The left rear corner of a field robot carries a red signal lamp that wraps over a bend in the painted aluminium skin. Two flat faces meet there at 53°, with an outside radius of 4 mm. Each has an opening for the light, starting 9 mm from the bend line. The upper one is 21 mm wide and ends 56 mm above the line, drifting 4 mm outward. The lower one ends 54 mm below it, leans 21 mm outward on its outer edge and narrows to 7 mm. One cover has to close both, let red light through, and keep out rain and dust in full sun. 20 a year.

Twenty a year don't pay for a mould, and both faces are flat with a single straight bend between them. So the cover is laser cut from 3 mm red acrylic and bent hot over a form. Acrylic stands up to sunlight, and its own colour can't peel.

The outline follows the openings with 2 to 5 mm of overlap all round for a bead of elastic glue. At the bend it is 29 mm wide. The upper limb keeps that width for 60 mm; the lower one runs 58 mm and tapers to 15.

The inside of the bend has a radius of 4 mm, the same as the skin's outside, so the cover lies against it round the corner as well. One piece across the bend also spares a joint at the place where water runs down.

The part in FreeCAD (millimetres):

```python
"""Middle lens left, drawn where it sits on the robot: x = 0 is the robot's middle, y points ahead, and z is the height above the ground.
The bend line lies about 1400 up. The right-hand lens is built first and then mirrored."""

import math
import FreeCAD as App
import Part
from FreeCAD import Vector

EX, EY, EZ = Vector(1, 0, 0), Vector(0, 1, 0), Vector(0, 0, 1)


def plane(point, normal):
    normal = Vector(normal).normalize()
    return normal, normal.dot(point)


def through(a, b, c, toward):
    normal = (b - a).cross(c - a)
    return plane(a, normal if normal.dot(toward) > 0 else -normal)


def off(face, by):
    return face[0], face[1] + by


def meet(*faces):
    (a, p), (b, q), (c, r) = faces
    return (b.cross(c) * p + c.cross(a) * q + a.cross(b) * r) / a.dot(b.cross(c))


def on(*faces, x=None, z=None):
    """The point of one or two planes that has the given coordinates."""
    return meet(*faces, *[(axis, value) for axis, value in ((EX, x), (EZ, z)) if value is not None])


def inset(loop, by):
    """A four-cornered outline with its first edge moved inward, its ends sliding along the sides."""
    outer, inner, far_inner, far_outer = loop
    part = by / far_outer.distanceToLine(outer, inner - outer)
    return [outer + (far_outer - outer) * part, inner + (far_inner - inner) * part, far_inner, far_outer]


def sketch(loop):
    return Part.Face(Part.makePolygon(loop + loop[:1]))


def fold(t, r, tail, head):
    """Folded sheet of thickness t and inner bend radius r. The tail and the head are flat outlines on the inner face of the metal,
    and the first edge of each is the bend line."""
    up, head_up = REAR[0], BROW[0]
    angle = up.getAngle(head_up)
    back = r * math.tan(angle / 2)
    tail, head = inset(tail, back), inset(head, back)

    # The bend is as long as the edge that both flats share
    along = (tail[0] - tail[1]).normalize()
    a = tail[1]
    b = a + along * along.dot(head[0] - a)
    section = sketch([b, a, a + up * t, b + up * t])
    bend = section.revolve(a - up * r, up.cross(head_up).normalize(), math.degrees(angle))

    flats = [sketch(tail).extrude(up * t), sketch(head).extrude(head_up * t)]
    return bend.multiFuse(flats).removeSplitter()


SKIN = 2
BAR_Y = -1058
BAR_Z = 740
LEAN_OUT = 0.25
REAR = plane(Vector(0, BAR_Y, BAR_Z), Vector(0, -1, -LEAN_OUT))
BROW_X = 238
KNEE_IN, KNEE_OUT = on(REAR, x=BROW_X, z=1450), on(REAR, x=634, z=1386)
RIDGE_REAR = Vector(BROW_X, -1192, 1505)
BROW = through(KNEE_IN, KNEE_OUT, RIDGE_REAR, -EY)
CHEVRON = (574, 29, 58, 15)
LENS, CHEVRON_RISE, CHEVRON_SLANT = 3, 60, 0.26


def chevron(lift):
    """Tail and head of a lamp, on the rear face and on the brow."""
    x, wide, tail, tip = CHEVRON
    low, high = off(REAR, lift), off(BROW, lift)
    outer, inner = on(low, high, x=x), on(low, high, x=x - wide)
    knee = (outer - inner).normalize()
    down, up = knee.cross(low[0]), knee.cross(high[0])
    down, up = (down if down.z < 0 else -down) * tail, (up if up.z > 0 else -up) * CHEVRON_RISE
    slant = knee * (tail * (CHEVRON_SLANT + 0.1))
    return ([outer, inner, outer + down + slant - knee * tip, outer + down + slant],
            [outer, inner, inner + up + knee * 4, outer + up + knee * 4])


def make_middle_lens_right():
    tail, head = chevron(SKIN)
    return fold(LENS, 2 * SKIN, tail, head)


piece = make_middle_lens_right()

result = piece.mirror(Vector(0, 0, 0), EX)
Part.show(result)
```
